- Seals a screwed cover on a servo motor's cast rear end. Dust, dripping water, some machine oil.
- It lies in a recess in the cover, 0.8 deep once closed. The recess starts 1 inside the joint's outline.
- Datum: shaft axis, y up. Outline: 87.4 wide from y = -43.7 to 19.8, 72.4 wide up to 45.7, lower corners cut back to 27.9 from both centre lines.
- The wall that it presses on is at least 2.6 wide, measured from the outline.
- M3 screws at (±32.7, 32) and (±24.4, -40.2), in blind threads, on bosses 6.4 across.
- The cover comes off for service.
- 10,000 a year.

Oil rules out a general-purpose rubber, so this is nitrile sheet, cut on a steel-rule die. At 1.0 thick it is squeezed by 20 % in the 0.8 recess.

The outer edge stays 0.2 inside the recess, so the gasket drops in without buckling. The band is 3.2 wide along the straight sides: at least 1.4 of it lies on the wall, and the rest makes it easier to handle.

At the screws the seal line has to pass on the inner side, over the bosses. A full ring round each screw would leave a strip of only 0.6 on the outside, which would tear. I cut each 3.4 hole open to the edge instead. Water may then reach the screw, but its thread is blind and leads nowhere.

The part in build123d (millimetres):

```python
"""Cover gasket."""

import math
from build123d import *

LONG_DRAFT = 1  # degrees, on the walls of the motor's cast rear end
M3_CLEAR = 3.4
HOUSING, RELIEF, RELIEF_R, EDGE_R = 88.6, 28.5, 7.5, 2
SHIELD_L, PAD_HALF, PAD_TOP, LEDGE, LEDGE_FALL, NECK_R = 35.8, 36.8, 45.7, 28.4, 8.6, 3
COVER_BOSS_D = 6.4
COVER_RIM = 1
COVER_SCREWS = [(x * side, y) for x, y in ((32.7, 32), (24.4, -40.2)) for side in (1, -1)]
GASKET_T = 1
GASKET_W = 3.2
GASKET_PLAY = 0.2


def lean(length, angle):
    return length * math.tan(math.radians(angle))


def outline(points, plane=Plane.XY):
    """A closed outline through (x, y) or (x, y, corner radius)."""
    with BuildSketch(plane) as shape:
        Polygon(*[p[:2] for p in points], align=None)
        for x, y, radius in (p for p in points if len(p) == 3 and p[2]):
            fillet(shape.vertices().sort_by_distance((x, y, 0))[0], radius)
    return shape.sketch


def shield_outline(z, top=PAD_TOP):
    """The outline of the cast rear end, z behind its front: sides and bottom have draft, and the ledges beside the narrower top fall toward the rear."""
    draft, ledge = lean(z, LONG_DRAFT), LEDGE - LEDGE_FALL * z / SHIELD_L
    half, relief, pad = HOUSING / 2 - draft, RELIEF - draft, PAD_HALF - draft
    side = [(relief, -half, EDGE_R), (relief, -relief, RELIEF_R), (half, -relief, EDGE_R), (half, ledge, NECK_R), (pad, ledge, NECK_R), (pad, top, 0)]
    return side + [(-x, y, r) for x, y, r in reversed(side)]


def cover_outline(inset=0):
    return [(x - math.copysign(inset, x), y - math.copysign(inset, y), r or 1.5) for x, y, r in shield_outline(SHIELD_L)]


def inside_cover_rim(inset):
    with BuildSketch() as inside:
        add(outline(cover_outline()))
        offset(amount=-inset)
    return inside.sketch


with BuildPart() as gasket:
    with BuildSketch():
        add(inside_cover_rim(COVER_RIM + GASKET_PLAY))
        add(outline(cover_outline(COVER_RIM + GASKET_PLAY + GASKET_W)), mode=Mode.SUBTRACT)
        with Locations(*COVER_SCREWS):
            Circle(M3_CLEAR / 2 + GASKET_W)
        add(inside_cover_rim(COVER_RIM + GASKET_PLAY), mode=Mode.INTERSECT)
        for x, y in COVER_SCREWS:  # it passes inside each screw
            with Locations(Pos(x, y) * Rot(0, 0, 90 - math.copysign(90 if y > 0 else 135, x))):
                Circle(M3_CLEAR / 2, mode=Mode.SUBTRACT)
                Rectangle(COVER_BOSS_D, M3_CLEAR, align=(Align.MIN, Align.CENTER), mode=Mode.SUBTRACT)
    extrude(amount=GASKET_T)

result = gasket.part
```
